An upright plate in an android's head that carries the left side's small servos. Datum: the jaw's axis; y backward, z up.

- Head base: the plate lies on its side, held by 2.9 mm tapping screws at y -18.5, z -3 and y 53, z -9.
- Jaw servo, behind the plate: its 20.5 mm horn comes through at the datum. M2.5 threads at y 32, z ±11.
- Micro servos: case 22.8 × 12.2 mm, ears with 2 mm screws 27.8 mm apart. Shaft 6.1 mm from one end.
- Two of them move the eyelid and tilt the eyes, shafts at y -30, z 27 and y -32.5, z 10.3, bodies pointing back.
- Seven more wind lines to the face, from anywhere above z 30.
- A circuit board stands behind, z 16 to 82; its plugs begin at y 47, with their middles 8 mm out from the base's side. The nine servo plugs are at z 37 to 78, the main cable's at z 24.
- Line pull: 33 N at most.
- 20 a year.

Nine micro servos, a jaw servo and a base meet on one plane, and the forces are small. A laser-cut aluminium plate of 1.9 mm is enough. It takes M2 threads with more than four turns, so the servos need no nuts.

Each micro servo drops through a window 0.5 mm larger than its case and rests on its ears. The seven line servos stand in two columns, with shafts at y -11 and y 30. They are 19 mm apart in height, which leaves 6.3 mm of metal between windows. The two eye servos sit in front, below the first column.

The jaw's horn turns in a 21.5 mm hole. Two clearance holes hold that servo, and two more hold the plate to the base.

The outline follows its contents, 105 mm long and 120.5 mm high. The rear edge steps forward to y 45 from z 35 up, clear of the nine servo plugs. Below that it slopes back and passes beside the main cable's plug, whose middle is 6.1 mm off the plate. That plug must be no more than 10 mm wide, which leaves 1.1 mm. Threads are tapped in a jig after cutting.

The part in FreeCAD (millimetres):

```python
"""Left head cheek. x is backward, y up; the jaw's axis is at x -20, y 729."""

import math
import FreeCAD as App
import Part
from FreeCAD import Vector

EYE = Vector(31.5, -107, 756)  # middle of the left eyeball
JAW = Vector(0, -20, 729)  # on the jaw's axis

CLEAR = {2: 2.4, 2.5: 2.9, 3: 3.4, 4: 4.5, 5: 5.5, 8: 9}
THIN = 1.9


def drill(points, d):
    return [Part.makeCylinder(d / 2, THIN + 2, Vector(x, y, -1)) for x, y in points]


def tap(points, d):
    """Tapped right through."""
    return drill(points, d)


def outline(*points):
    """A polygon of (x, y, corner radius)."""
    corners = []
    for i, (x, y, r) in enumerate(points):
        p = Vector(x, y, 0)
        before = (Vector(*points[i - 1][:2], 0) - p).normalize()
        after = (Vector(*points[(i + 1) % len(points)][:2], 0) - p).normalize()
        half = before.getAngle(after) / 2
        reach = r / math.tan(half)
        middle = p + (before + after).normalize() * (r / math.sin(half) - r)
        corners.append((p + before * reach, middle, p + after * reach))
    edges = []
    for i, (start, middle, end) in enumerate(corners):
        edges.append(Part.Arc(start, middle, end).toShape())
        edges.append(Part.LineSegment(end, corners[(i + 1) % len(corners)][0]).toShape())
    return Part.Face(Part.Wire(edges))


HORN_D = 20.5
SERVO_FACE_HOLES = [(11, 8), (-11, -32), (-11, 8), (11, -32)]
MICRO_L = 22.8
MICRO_W = 12.2
MICRO_NOSE = 6.1
MICRO_MID, MICRO_HOLES = MICRO_NOSE - MICRO_L / 2, [(8.6, 0), (-19.2, 0)]


def micro_place(x, y, turn=0):
    return App.Placement(Vector(x, y, 0), App.Rotation(Vector(0, 0, 1), turn))


def micro_window(x, y, turn=0):
    """The window for a micro servo whose spool is at x, y."""
    length, width = MICRO_L + 0.5, MICRO_W + 0.5
    window = Part.makeBox(length, width, THIN + 2, Vector(MICRO_MID - length / 2, -width / 2, -1))
    return window.transformed(micro_place(x, y, turn).toMatrix())


def micro_screws(x, y, turn=0):
    return [tuple(micro_place(x, y, turn).multVec(Vector(*p, 0)))[:2] for p in MICRO_HOLES]


PLATFORM_LOW = 708.5
CHEEK_SCREWS = [(-38.5, 726), (33, 720)]  # y, z
TILT_SERVO = 197
EYE_LINK = 57
SKIN_POINTS = {"inner brow": ((-31, 820), (20, 790), (21, 778)), "outer brow": ((-31, 801), (44, 790), (42, 779)), "frown": ((-31, 782), (4, 783), (15, 783)), "cheek": ((10, 820), (46, 729), (42, 718)),
               "upper lip": ((10, 801), (20, 705), (16, 694)), "smile": ((10, 782), (36, 701), (29, 692)), "pout": ((10, 763), (23, 669), (26, 680))}


def toward(angle, r):
    """From the eye's axis, at that angle up from straight ahead."""
    return Vector(0, -r * math.cos(math.radians(angle)), r * math.sin(math.radians(angle)))


def eye_servo(angle):
    return Vector(0, EYE.y, EYE.z) + toward(angle, EYE_LINK)


def jaw_servo_screws():
    return [(JAW.y - y, JAW.z + x) for x, y in SERVO_FACE_HOLES[1::2]]


def head_servos():
    """y, z and turn of the micro servos on the cheek."""
    return [(*spool, 0) for spool, *_ in SKIN_POINTS.values()] + [(eye_servo(a).y, eye_servo(a).z, 180) for a in (180, TILT_SERVO)]


plate = outline((-58, PLATFORM_LOW + 2, 3), (39, PLATFORM_LOW + 2, 3), (39, 745, 10), (25, 760, 10), (25, 831, 6), (-57, 831, 6), (-57, 772, 5), (-66, 762, 4), (-66, 728, 5)).extrude(Vector(0, 0, THIN))

cuts = [micro_window(*servo) for servo in head_servos()]
cuts += drill([(JAW.y, JAW.z)], HORN_D + 1)
cuts += tap([p for servo in head_servos() for p in micro_screws(*servo)], 2)
cuts += drill(jaw_servo_screws(), CLEAR[2.5])
cuts += drill(CHEEK_SCREWS, CLEAR[3])

result = plate.cut(cuts)
Part.show(result)
```
